- Lower half of a folding two-blade propeller's hub. It takes the drive and anchors the blades' pins.
- Datum: rotor axis, on the shoulder of the gear wheel where this part sits.
- Drive: stem 4 mm across with two flats 3.2 mm apart, 4.0 mm high.
- Blade pins: 1.6 mm steel, on the axis line at ±6.8 mm, pressed in from above. Their tips end 0.1 mm above the datum.
- Blade eyes: 6.2 mm across, 2.85 mm thick; they must turn freely.
- Upper half: a flat plate whose underside lies 4.6 mm up. One central screw pulls it down. It holds the pins' upper ends in 1.66 mm holes, 1.3 mm deep under the pins' heads.
- Loads: 10 mN·m of torque; about 14 N outward from each blade at 6,300 rpm.
- 200,000 a year.

I split the 4.6 mm height into a 1.6 mm plate and a 3 mm central post. The post sets the gap for the blade eyes, which leaves 0.15 mm of play however hard the screw is tightened.

The post is 5.8 mm across. That keeps about 0.9 mm of wall round the stem and stays 0.8 mm clear of the eyes. The bore has the stem's two flats over its full height, with 0.04 mm of play on each side and a chamfer at the mouth.

In plan the plate is a lozenge with 3.3 mm round tips about the pins. That leaves 2.5 mm of plastic outside each pin against the blades' pull. The eye pulls about midway between the two halves, so each takes about 7 N: on 1.6 x 1.5 mm of pin that is 2.9 MPa. This half could not take it all. 14 N, 2.25 mm above the middle of the hole, would pry the pin over and press the hole's edge with 5.8 + 6 x 14 x 2.25 / (1.6 x 1.5²) = 58 MPa, and ABS yields at about 40 MPa. So the propeller must not spin without its upper half.

The pin holes are 1.575 mm, a light press. ABS should take that press without cracking, to be tested, and a simple open-and-shut mould makes the part.

CAD program (build123d, mm):

```python
"""Lower hub."""

import math
from build123d import *

DRAFT = 1.0
RIB_DRAFT = 0.6
LEAD_IN = 0.3
ADD, CUT, KEEP = Mode.ADD, Mode.SUBTRACT, Mode.INTERSECT
STEM_D = 4
STEM_FLATS = 3.2
HUB_T = 1.6
HUB_GAP = 3
HUB_TIP_R, HUB_SIDE, HUB_POST_D, PIN_X = 3.3, 6.3, 5.8, 6.8
PIN_D = 1.6
PIN_PRESS = 0.025


def drafted(sketch, z0, z1, mode=ADD, taper=DRAFT):
    """Extrudes a plan from z0 to z1, where it is smaller by its draft."""
    with BuildPart() as feature:
        extrude(Pos(0, 0, z0) * sketch, z1 - z0, dir=(0, 0, 1))
        if taper:
            draft(feature.faces().filter_by(Plane.XY, reverse=True), Plane((0, 0, z0), z_dir=(0, 0, z1 - z0)), taper)
    add(feature.part, mode=mode)


def posts(points, d, z0, z1, mode=ADD, taper=DRAFT):
    """Round posts or holes, d across at z0, that narrow toward z1."""
    tip, planes = d / 2 - abs(z1 - z0) * math.tan(math.radians(taper)), [Plane((*p, z0), x_dir=(1, 0, 0), z_dir=(0, 0, z1 - z0)) for p in points]
    add([Solid.make_cone(d / 2, tip, abs(z1 - z0), p) if taper else Solid.make_cylinder(d / 2, abs(z1 - z0), p) for p in planes], mode=mode)


def polar(r, angle, aside=0, centre=(0, 0)):
    c, s = math.cos(math.radians(angle)), math.sin(math.radians(angle))
    return centre[0] + r * c - aside * s, centre[1] + r * s + aside * c


def stem_plan(play=0):
    with BuildSketch() as sketch:
        Circle(STEM_D / 2 + play)
        Rectangle(STEM_FLATS + 2 * play, 2 * STEM_D, mode=KEEP)
    return sketch.sketch


def lozenge(tip_r, side, side_r):
    """Round tips about the two pins, and a rounded corner to each side."""
    centre = side - side_r
    normal = math.degrees(math.atan2(PIN_X, centre) + math.asin((tip_r - side_r) / math.hypot(PIN_X, centre)))
    a, b = polar(tip_r, normal, 0, (PIN_X, 0)), polar(side_r, normal, 0, (0, centre))
    with BuildSketch() as sketch:
        with BuildLine():
            for s in (-1, 1):
                ThreePointArc((s * a[0], a[1]), (s * (PIN_X + tip_r), 0), (s * a[0], -a[1]))
                ThreePointArc((b[0], s * b[1]), (0, s * side), (-b[0], s * b[1]))
                for t in (-1, 1):
                    Line((s * a[0], t * a[1]), (s * b[0], t * b[1]))
        make_face()
    return sketch.sketch


PINS = [(PIN_X, 0), (-PIN_X, 0)]

with BuildPart() as hub:
    drafted(lozenge(HUB_TIP_R, HUB_SIDE, 2), HUB_T, 0)
    posts([(0, 0)], HUB_POST_D, HUB_T, HUB_T + HUB_GAP)
    drafted(stem_plan(0.04), 0, HUB_T + HUB_GAP, CUT, RIB_DRAFT)
    posts([(0, 0)], STEM_D + 2 * LEAD_IN, 0, 2 * LEAD_IN, CUT, 50)
    posts(PINS, PIN_D - PIN_PRESS, 0, HUB_T, CUT, 0)

result = hub.part
```
